A robot's tower ends at the top in two parallel rails of 20 x 20 x 1 mm stainless tube, whose facing sides are 134 mm apart and whose front ends are mitred at 45 degrees on to posts of the same tube. This piece joins the rails at these two corners, flush with their tops, and becomes part of the welded frame. A flat 4 mm deck lies on all three and is held here by two M4 screws from above, 54 mm to either side of the middle; nobody can reach a nut inside or below. A stretched arm on the deck presses this piece down with up to 100 N. It is used indoors, and one is needed a year.

The rail has to fill a 134 mm gap, stay flush with 20 mm neighbours and offer two threads in a closed section. I take the neighbours' own tube, stainless 304, 20 x 20 x 1, sawn square to 134 mm. Equal walls weld evenly, and the square ends butt against the flat inner sides of the two corners, half on the rail and half on its post. The mitre's seam crosses that place, so it is dressed flush first.

A 1 mm wall can't hold an M4 thread, so the top wall gets two 6 mm holes for blind rivet nuts, 13 mm from each end. A small countersink to 7 mm lets their heads lie flush, so that the deck rests on the tube. The holes also let air out while the ends are welded shut.

With 100 N in the middle, the stress is 100 x 134 / 4 / 442 mm³ = 8 MPa. The section follows from its neighbours, not from strength.

The model, in OpenSCAD:

```openscad
// Front rail. Its x runs along the tube's middle line from one end, and its y is up.

$fn = 96;

TUBE = 20;
WALL = 1;
TUBE_R = 1.5;
FRONT_Y = 77;
RIVET_NUT_D = 6;
RIVET_NUT_HEAD = 7;
DECK_FRONT_BOLT = 54;
FRONT_RAIL = 2 * FRONT_Y - TUBE;
FRONT_RAIL_HOLES = [for (s = [-1, 1]) FRONT_Y - TUBE / 2 + s * DECK_FRONT_BOLT];
eps = 0.01;

module rounded_square(size, r) {
    offset(r = r)
        square(size - 2 * r, center = true);
}

// Along x, with square ends.
module tube(length) {
    rotate([90, 0, 90])
        linear_extrude(length)
            difference() {
                rounded_square(TUBE, TUBE_R);
                rounded_square(TUBE - 2 * WALL, TUBE_R - WALL);
            }
}

// Down along -z from the face at z = 0, with a 90 degree countersink.
module rivet_nut_hole() {
    r = RIVET_NUT_D / 2;
    head_r = RIVET_NUT_HEAD / 2;
    rotate_extrude()
        polygon([
            [0, -2 * WALL],
            [r, -2 * WALL],
            [r, r - head_r],
            [head_r + eps, eps],
            [0, eps]
        ]);
}

difference() {
    tube(FRONT_RAIL);
    for (x = FRONT_RAIL_HOLES)
        translate([x, TUBE / 2, 0])
            rotate([-90, 0, 0])
                rivet_nut_hole();
}
```
